A drone's arm folds by hand about this post, which stands between two plates and holds a spring stack down on the arm's root. Heights are from the lower plate's upper face.

- The upper plate's underside is at 35 mm. Both plates have 3.4 mm holes on the post's axis. M3 screws reach 5.5 mm into the post from below and 6.5 mm from above.
- The post passes down through a sleeve of 6.2 mm bore, from 30.3 mm down to 0.5 mm.
- The arm's spring seat is at 31.2 mm. Below it the arm has a 12.6 mm hole.
- On the seat lie a shim, two disc springs and a second shim: bores 12 and 12.2 mm, shims 18 mm outside. Squeezed to 3 mm, they push with 580 N, at most 635 N.
- The upper plate must carry none of this force.
- Outdoor use; 2,400 a year.

The spring force has to end in the lower plate, so the post works in tension and its own head holds the stack. I turn it from 7075-T6 and anodise it. The 16 mm head is 0.8 mm thick and its underside lies at 34.2 mm, which leaves the 3 mm that the springs need. They press close to the spigot; 635 N over π × 11.95 × 0.8 = 30 mm² is 21 MPa in shear.

The spigot, 11.95 mm across and 3.6 mm long, centres shims and springs and ends 0.3 mm above the sleeve. Below it a 6 mm shank runs in the sleeve with 0.2 mm of play. Around the M3 thread 21 mm² remain, so the pull makes 30 MPa. The foot tapers to 5 mm over 1.5 mm, to find the sleeve when the post is lowered blind. Threads 8 mm deep at both ends take the screws with room to spare.

The part in CadQuery (millimetres):

```python
"""Pivot post. Its tapered foot stands on z = 0; the spigot centres shims and discs, and the head carries the top plate."""

import cadquery as cq

PLATE_GAP = 35
PIVOT_D, PIVOT_TAP, PIVOT_LEAD, PIVOT_HEAD_D, PIVOT_HEAD_T = 6, 8, (0.5, 1.5), 16, 0.8
SPIGOT_D = 11.95
SPIGOT_L = 3.6
SPIGOT_EDGE = 0.4

head_z = PLATE_GAP - PIVOT_HEAD_T
spigot_z = head_z - SPIGOT_L

post = (
    cq.Workplane("XZ")
    .polyline([
        (0, 0),
        (PIVOT_D / 2 - PIVOT_LEAD[0], 0),
        (PIVOT_D / 2, PIVOT_LEAD[1]),
        (PIVOT_D / 2, spigot_z),
        (SPIGOT_D / 2 - SPIGOT_EDGE, spigot_z),
        (SPIGOT_D / 2, spigot_z + SPIGOT_EDGE),
        (SPIGOT_D / 2, head_z),
        (PIVOT_HEAD_D / 2, head_z),
        (PIVOT_HEAD_D / 2, PLATE_GAP),
        (0, PLATE_GAP),
    ])
    .close()
    .revolve(360, (0, 0), (0, 1))
    .faces(">Z").workplane().hole(2.5)  # tap drill
    .faces(">Z").workplane().hole(3, PIVOT_TAP)
    .faces("<Z").workplane().hole(3, PIVOT_TAP)
)

result = post
```
